This part closes the inner end of a delivery robot's hub motor and joins the motor to its fixed axle. The axle's flange is the datum: 74 mm across, with a 62.0 mm pilot 1.5 mm high. The motor housing starts 23.5 mm further out, 74 mm across with a 62.04 mm bore. Six M3 screws at 34 mm radius run from flange to housing, and a 3 mm dowel at the same radius, 30 degrees from a screw, clocks each joint. Inside, a brake 50 mm across ends at 21.5 mm and has three M3 threads at 17 mm radius. The rotor's tail bearing, 16 mm outside and 5 mm wide, starts at 23.5 mm. A ring-shaped encoder board, 23 mm inside, lies flat at 25 mm, and four 2 mm wires pass at 28 mm radius. The joint passes 50 N·m of bending and 35 N·m of torque. Make 320 a year.

Everything here is round about one axis, and the bearing must run true to both pilots, so it is a turned cup in 6061.

The wall runs from 62.04 to 74 mm. Bending stresses it by only 50,000 / 20,100 = 2.5 MPa; the screws set its thickness. Their 3.4 mm holes leave 1.3 mm of metal on each side.

The open end takes the axle's pilot in its bore. The other end has its own 62.0 mm pilot, 1.5 mm long, for the housing. These two centre the motor, so the 3 mm dowel holes in both faces only have to fix the angle.

The floor is 3.5 mm thick. The brake bears on one side of it and the encoder board on the other, and the same three screws hold both. A 22 mm boss in the middle passes through the board's ring and gives the bearing a seat of 15.99 mm over its full width. Four 3.5 mm holes let the wires through.

The part in build123d (millimetres):

```python
"""End shield. A cup round the brake and the wiring. Its floor carries the rotor's tail bearing and the encoder, and has a hole for each core but the brake's.

z runs outward along the hub, and the face of the axle's flange, the datum, is at z = 19.
"""

import math
from build123d import *

CLEAR = {3: 3.4, 4: 4.5, 5: 5.5, 6: 6.6, 8: 9}  # ISO 273 medium
LEAD_IN, BEARING_GRIP = 0.4, 0.01  # the tail bearing's seat is N7
B688 = (8, 10.6, 16, 5)
TAIL_BEARING_S = 42.5
MOTOR_D = 74
MOTOR_BORE = 62.04
PILOT_L = 1.5
PILOT_PLAY = 0.04
FLANGE_S = 16
SHIELD_S = 19
HOUSING_S = 42.5
SHIELD_FLOOR = 40.5
SHIELD_FACE = HOUSING_S + PILOT_L
SHIELD_BOSS_D = 22
SHIELD_BORE = 14
TIE_R = 34
TIES = 6
DOWEL_D = 3
DOWEL_L = 8
DOWEL_ANGLE = 30
DOWEL_SS = (FLANGE_S, HOUSING_S - DOWEL_L / 2)
CORE_HOLE = 3.5
CORE_R = 28
CORE_ANGLES = (0, 72, 144, 216, 288)
BRAKE_SCREW_R = 17
UP = (0, 0, 1)
DOWN = (0, 0, -1)


def polar(radius, angle):
    return Vector(radius, 0).rotate(Axis.Z, angle)


def at(point, z_dir=UP, x_dir=None):
    return Plane(point, x_dir or ((0, 1, 0) if abs(Vector(z_dir).X) > 0.9 else (1, 0, 0)), z_dir).location


TIE_HOLES, DOWEL_HOLE = [polar(TIE_R, turn) for turn in range(0, 360, 360 // TIES)], polar(TIE_R, DOWEL_ANGLE)
BRAKE_HOLES, CORE_HOLES = [polar(BRAKE_SCREW_R, turn) for turn in (60, 180, 300)], [polar(CORE_R, turn) for turn in CORE_ANGLES[:4]]


def turned(*outline, edge=LEAD_IN):
    """A body revolved about z from (diameter, z) corners, listed outward and up; square outer corners are chamfered."""
    points = [Vector(d / 2, z) for d, z in outline]
    legs = [(b, b - a, c - b) for a, b, c in zip(points[-1:] + points, points, points[1:] + points[:1])]
    broken = [b for b, u, v in legs if b.X > 0 and u.cross(v).Z > 0 and abs(u.dot(v)) < 1e-6 and min(u.length, v.length) > edge]
    with BuildPart() as body:
        with BuildSketch(Plane.XZ) as half:
            Polygon(*points, align=None)
            if edge:
                chamfer([v for v in half.vertices() if Vector(v) in broken], edge)
        revolve(axis=Axis.Z)
    return body.part


def blind(diameter, depth, drill, drilled, point=118):
    """What a tapped or reamed blind hole takes away below z = 0, with its drill's point."""
    tip = drilled + drill / 2 / math.tan(math.radians(point / 2))
    return turned((0, -tip), (drill, -drilled), (drill, -depth), (diameter, -depth), (diameter, 0), (0, 0), edge=0)


def dowel_hole(diameter, depth):
    return blind(diameter, depth + 1.4, diameter - 0.2, depth + 1.5)


def dowel_places(*faces):
    """Each dowel hole's mouth and its depth; a face is its length along the hub and the way that it looks."""
    places = []
    for s, looks in faces:
        start = next(start for start in DOWEL_SS if start < s < start + DOWEL_L)
        places.append((at(DOWEL_HOLE + (0, 0, s), looks), s - start if looks == UP else start + DOWEL_L - s))
    return places


SHIELD_DOWELS = dowel_places((SHIELD_S, DOWN), (HOUSING_S, UP))

pilot, seat, boss = MOTOR_BORE - PILOT_PLAY, B688[2] - BEARING_GRIP, TAIL_BEARING_S + B688[3]
with BuildPart() as shield:
    add(turned((MOTOR_BORE, SHIELD_S), (MOTOR_D, SHIELD_S), (MOTOR_D, HOUSING_S), (pilot, HOUSING_S), (pilot, SHIELD_FACE), (SHIELD_BOSS_D, SHIELD_FACE), (SHIELD_BOSS_D, boss),
               (seat, boss), (seat, TAIL_BEARING_S), (SHIELD_BORE, TAIL_BEARING_S), (SHIELD_BORE, SHIELD_FLOOR), (MOTOR_BORE, SHIELD_FLOOR)))
    with Locations(*TIE_HOLES, *BRAKE_HOLES):
        Hole(CLEAR[3] / 2)
    with Locations(*CORE_HOLES):
        Hole(CORE_HOLE / 2)
    for place, depth in SHIELD_DOWELS:
        add(place * dowel_hole(DOWEL_D, depth), mode=Mode.SUBTRACT)

result = shield.part
```
